A gantry's steel saddle reaches over a fixed rail cover and also leads cables up to the beam. We need the wall between cables and cover, 80 a year. Take the cover's outer top corner as datum: inward from it the cover rises at 9 degrees, and outward it drops straight down.

The wall runs from the outer face of a steel bar 197 mm inboard, which spans 24 to 57 mm above datum, to a second bar whose top is 33 mm below datum and whose inner face is 6 mm outboard. Side plates stand 211 mm apart, and the saddle's outer shell has its underside 49 mm above datum as far out as 57 mm inboard; from there it slopes down to 19 mm above datum at 27 mm outboard, and then drops to the second bar. All of these are welded steel. Seven cables of up to 10 mm come up through the second bar, pass above the wall and leave through a window in the shell, 95 to 135 mm inboard of datum. The wall must never touch the cover as the gantry travels.

Every millimetre of thickness is taken from the cables, so this wall is 1.9 mm sheet. Its job is to close the saddle's box, which stiffens it against twisting, while the heavier shell and side plates carry the bending. S235 welds to its neighbours without trouble.

The sheet follows the cover 6 mm above it, then bends once through 81 degrees and drops 6 mm outside it. That gap covers weld distortion and still leaves about 10 mm under the shell at the inner bar, the tightest place, and more further out. The cables turn up into the window before they get there, and have at least 18 mm all the way. The flat is laser-cut and bent on the brake with an inside radius equal to its thickness.

At 211 mm long it fits between the side plates, and its two edges meet the bars, so all four sides can be welded.

The model, in build123d:

```python
"""Saddle liner.

Its origin lies 221 mm inboard of the brief's datum and 23.7 mm above it, midway between the side plates; x runs outward and z up.
"""

from collections import namedtuple
from math import radians, tan
from build123d import *

X, Y, Z = Vector(1, 0, 0), Vector(0, 1, 0), Vector(0, 0, 1)


def pm(half, about=0):
    return (about - half, about + half)


def span(size, about=0):
    return pm(size / 2, about)


Section = namedtuple("Section", "w h wall", defaults=[0])
Guide = namedtuple("Guide", "w h screw sink height block_w block_l across along block_screw thread")
SHEET = 1.9
MID_PLATE = 9.53
THICK_PLATE = 12.7
SIDE_BEAM_TOP = 740
RUN_X = 1146
COVER_KNEE = 765
COVER_IN = 955
COVER_SLOPE = 9
GUIDE_25 = Guide(23, 22, 6, 9, 36, 48, 84, 35, 35, 6, 8)
RACK_PAD = Section(76.2, 12.7)
PAD_TOP = SIDE_BEAM_TOP + RACK_PAD.h
X_RAIL_X = 925
SADDLE_L = 230
SADDLE_Z = PAD_TOP + GUIDE_25.height
SADDLE_GAP = 6
FOOT_BAR = Section(50.8, 34.925)
SOLE_H = 18
SADDLE_IN = COVER_IN - SADDLE_GAP - FOOT_BAR.w
SHELL_L = SADDLE_L - 2 * MID_PLATE
DRIVE_Z = 701
DRIVE_TOP = DRIVE_Z + THICK_PLATE


def outline(*corners):
    """A polygon sketch; a third number rounds that corner."""
    with BuildSketch() as sketch:
        Polygon(*(c[:2] for c in corners), align=None)
        for u, v, radius in (c for c in corners if len(c) > 2):
            fillet(sketch.vertices().sort_by_distance((u, v, 0))[0], radius)
    return sketch.sketch


def folded(t, *corners, radius=None):
    """Section of a bent sheet that lies to the left of the line through corners; the inside radius is t, unless it is given."""
    line, inside = [Vector(c) for c in corners], radius or t
    normals = [Z.cross(b - a).normalized() for a, b in zip(line, line[1:])]
    near, far = [], []
    for point, before, after in zip(line, normals[:1] + normals, normals + normals[-1:]):
        other = point + (before + after) * (t / (1 + before.dot(after)))
        turn = before.cross(after).Z
        radii = [(), ()] if abs(turn) < 1e-9 else [(inside + t,), (inside,)] if turn > 0 else [(inside,), (inside + t,)]
        near.append((point.X, point.Y, *radii[0]))
        far.append((other.X, other.Y, *radii[1]))
    return outline(*near, *reversed(far))


def pad(sketch, along, limits, mode=Mode.ADD):
    """Extrudes a sketch between limits. It is drawn in (y, z) for X, in (x, z) for Y and in (x, y) for Z."""
    base = Plane.YZ if along == X else Plane.XZ if along == Y else Plane.XY
    extrude(Pos(along * limits[0]) * (base * sketch), limits[1] - limits[0], dir=along, mode=mode)


def cover_top(x):
    """Height of the sloping rail cover."""
    return COVER_KNEE + (RUN_X - x) * tan(radians(COVER_SLOPE))


def on_saddle(*corners):
    """Corners of the machine's cross-section, measured from the rail's centre line, at the underside of the saddle's foot, which is the inner bar."""
    return [(x - X_RAIL_X, z - SADDLE_Z, *rest) for x, z, *rest in corners]


SADDLE_ROOT, SOLE_TOP = SADDLE_IN + FOOT_BAR.w, DRIVE_TOP + SOLE_H


def over_cover(gap, low, *radius):
    """Corners from the saddle's foot out over the rail cover, gap clear of it, and down to low."""
    return [(SADDLE_ROOT, cover_top(SADDLE_ROOT) + gap), (RUN_X + gap, cover_top(RUN_X + gap) + gap, *radius), (RUN_X + gap, low)]


with BuildPart() as liner:
    pad(folded(SHEET, *on_saddle(*over_cover(SADDLE_GAP, SOLE_TOP))), Y, span(SHELL_L))

result = liner.part
```
